Where a robot's forearm turns in its elbow, a loose rubber washer keeps grinding dust out of the joint. It lies in a recess and needs a cover to hold it there.

Interfaces, all on the forearm's axis:
1. Elbow face, 200 mm across, with four M3 threads on a 190 mm circle at 0, 90, 180 and 270°.
2. Recess in that face, 184 mm across and 2 mm deep.
3. Washer, 150.4 mm inside, 183.6 mm outside, 2 mm thick.
4. Forearm hub, 150 mm across, turning through the middle. The cover must not touch it.

The fitter wants to see that the washer is there and whole without undoing screws. The only load is the washer's own push and a stray knock. Hot spatter lands here. 400 robots a year, one each.

This is a flat retaining ring, so it is laser-cut from sheet and painted. 5052-H32 aluminium doesn't rust where spatter burns the paint, and 3.04 mm is stiff enough to keep the washer flat between four screws.

The outside matches the elbow face at 200 mm. The inside is 153 mm, which leaves 1.5 mm round the turning hub. The washer's inner edge reaches 1.3 mm further in, and closes that gap to 0.2 mm.

Four curved slots, 11 mm wide on an 85.5 mm radius, show the rubber. They run from 80 to 91 mm radius, inside the washer's 91.8 mm edge, so there is rubber behind the whole slot and no open way for dust. Each slot's centre line covers 66°. The bridges left between them are about 25 mm wide and lie in line with the Ø3.4 screw holes, where the clamping force comes in. The band outside the slots is 9 mm wide.

CAD program (CadQuery, mm):

```python
"""Slotted ring."""

import math

import cadquery as cq

CLEARANCE = {2.5: 2.9, 3: 3.4, 4: 4.5, 5: 5.5, 6: 6.6, 8: 9, 10: 11, 12: 13}
COLLAR_R = 100
SLOT_R, SLOT_WIDTH, SLOT_ARC, SLOTTED_RING_PCD, SLOTTED_RING_T = 85.5, 11, 66, 190, 3.04

plate = (
    cq.Workplane("XY")
    .circle(COLLAR_R)
    .circle(76.5)
    .polarArray(SLOTTED_RING_PCD / 2, 0, 360, 4)
    .circle(CLEARANCE[3] / 2)
    .extrude(SLOTTED_RING_T)
)

# One curved slot, centred on +X
r_in, r_out = SLOT_R - SLOT_WIDTH / 2, SLOT_R + SLOT_WIDTH / 2
c, s = math.cos(math.radians(SLOT_ARC / 2)), math.sin(math.radians(SLOT_ARC / 2))
tip_x = SLOT_R * c - SLOT_WIDTH / 2 * s
tip_y = SLOT_R * s + SLOT_WIDTH / 2 * c

slot = (
    cq.Workplane("XY")
    .moveTo(r_in * c, -r_in * s)
    .threePointArc((r_in, 0), (r_in * c, r_in * s))
    .threePointArc((tip_x, tip_y), (r_out * c, r_out * s))
    .threePointArc((r_out, 0), (r_out * c, -r_out * s))
    .threePointArc((tip_x, -tip_y), (r_in * c, -r_in * s))
    .close()
    .extrude(SLOTTED_RING_T)
)

for turn in range(45, 360, 90):
    plate = plate.cut(slot.rotate((0, 0, 0), (0, 0, 1), turn))

result = plate
```
